Two servo motors sit inside a robot's cast forearm, behind a screwed cover on its underside. The joint needs a seal against dust and splashed water.

- Joint face: 390 mm long, 149 mm wide at the rear and 145 mm at the front, with walls 6 mm thick on the forearm. The cover's side walls are 4.5 mm thick.
- Six M5 screws pass through the joint, 65 mm either side of the middle line, at 12, 226 and 360 mm from the rear edge. Bosses 16 mm wide surround them.
- With the screws tightened, the faces are to stand 0.8 mm apart.
- The joint faces down. Fitters open it on site, and the seal must not fall out or need lining up.
- Some gear grease may reach it.
- Quantity: 200 a year.

NBR withstands the grease. A 1 mm sheet in a 0.8 mm gap is squeezed by a fifth.

The gasket is a single frame with a rim 6 mm wide, the width of the forearm's wall. Along the sides the cover's thinner wall presses on the outer 4.5 mm of it. A screw hole does not fit in 6 mm, so the rim swells to a 17 mm round at each of the six screws. That leaves nearly 6 mm of rubber round each 5.5 mm hole on the inner side.

Because the joint looks down, the sheet is self-adhesive and stays on the forearm when the cover comes off. Laser-cutting suits the thin frame and needs no tool at 200 a year.

No metal stop sets the gap, so the screws have to be tightened evenly.

The part in build123d (millimetres):

```python
"""Forearm cover gasket. x runs forward from 2 mm behind the joint's rear edge; z = 0 lies on the forearm, and z points down into the cover."""

import math
from typing import NamedTuple
from build123d import *

def facing(way, x=0.0, y=0.0, z=0.0):
    """The plane at a point that looks along a link's axis. On "-y" its x and y are the link's x and z, on "+x" its y and z."""
    normal, across = {"+x": ((1, 0, 0), (0, 1, 0)), "-x": ((-1, 0, 0), (0, -1, 0)), "+y": ((0, 1, 0), (-1, 0, 0)),
                      "-y": ((0, -1, 0), (1, 0, 0)), "+z": ((0, 0, 1), (1, 0, 0)), "-z": ((0, 0, -1), (1, 0, 0))}[way]
    return Plane((x, y, z), x_dir=across, z_dir=normal)


def corner_arcs(corners, inset=0.0):
    """Start, middle and end of each rounded corner (x, y, r) of an anticlockwise polygon, drawn in by inset."""
    arcs = []
    for before, here, after in zip([corners[-1], *corners], corners, [*corners[1:], corners[0]]):
        point = Vector(here[:2])
        come, go = (point - Vector(before[:2])).normalized(), (Vector(after[:2]) - point).normalized()
        turn = math.atan2(come.cross(go).Z, come.dot(go))
        inward = Vector(-come.Y - go.Y, come.X + go.X).normalized()
        point += inward * (inset / math.cos(turn / 2))
        r = max(here[2] - math.copysign(1, turn) * inset, 0.5) if len(here) > 2 else 0
        leg = r * abs(math.tan(turn / 2))
        arcs.append((point - come * leg, point + inward * math.copysign(r / math.cos(turn / 2) - r, turn), point + go * leg))
    return arcs


def outline(corners, inset=0.0):
    arcs, edges = corner_arcs(corners, inset), []
    for (start, middle, end), (following, _, _) in zip(arcs, [*arcs[1:], arcs[0]]):
        if (end - start).length > 1e-6:
            edges.append(Edge.make_three_point_arc(start, middle, end))
        if (following - end).length > 1e-6:
            edges.append(Edge.make_line(end, following))
    return Wire(edges)


def slab(at, corners, z0, z1, inset=0.0):
    """A rounded polygon on a plane, extruded from z0 to z1."""
    return Solid.extrude(at.offset(z0) * Face(outline(corners, inset)), at.z_dir * (z1 - z0))


def rod(at, d, z0, z1, x=0.0, y=0.0, end_d=None):
    """A cylinder, or a cone that ends in end_d, square to a plane."""
    foot = Plane(at.from_local_coords((x, y, z0)), x_dir=at.x_dir, z_dir=at.z_dir * math.copysign(1, z1 - z0))
    return Solid.make_cylinder(d / 2, abs(z1 - z0), foot) if end_d is None else Solid.make_cone(d / 2, end_d / 2, abs(z1 - z0), foot)


METRIC = {3: (0.5, 3.4, 6.5, 5.5, 2.5), 4: (0.7, 4.5, 8, 7, 3), 5: (0.8, 5.5, 10, 8.5, 4), 6: (1, 6.6, 11, 10, 5), 8: (1.25, 9, 15, 13, 6),
          10: (1.5, 11, 18, 16, 8), 12: (1.75, 13.5, 20, 18, 10), 20: (2.5, 22, 33, 30, 17)}


class Bolts(NamedTuple):
    """A set of cap screws. Their heads bear on the plane, and the thread begins grip below it."""
    at: Plane
    points: tuple
    size: int
    length: float
    grip: float

    def on(self, place):
        return self._replace(at=Plane(place * self.at.location))


PLAN = facing("+z")
GASKET_T = 1
FORE_REAR = 300
SEAM_SLOPE = 7.5
SEAM = Plane(Pos(FORE_REAR, 0, -74) * Rot(0, SEAM_SLOPE, 0) * Rot(180, 0, 0))  # it looks into the cover
SEAM_LENGTH = 394
SEAM_POINTS = tuple((x, y) for x in (14, 228, 362) for y in (-65, 65))
COVER_BOLTS = Bolts(SEAM.offset(10), SEAM_POINTS, 5, 20, 10)


def screw_holes(bolts):
    with Locations(*bolts.points):
        Hole(METRIC[bolts.size][1] / 2)


rim = [(2, -74.5, 1), (SEAM_LENGTH - 1.5, -72.5, 1), (SEAM_LENGTH - 1.5, 72.5, 1), (2, 74.5, 1)]
with BuildPart() as part:
    add(slab(PLAN, rim, 0, GASKET_T))
    add(slab(PLAN, rim, 0, GASKET_T, inset=6) - [rod(PLAN, 17, 0, GASKET_T, *p) for p in SEAM_POINTS], mode=Mode.SUBTRACT)
    screw_holes(COVER_BOLTS)

result = part.part
```
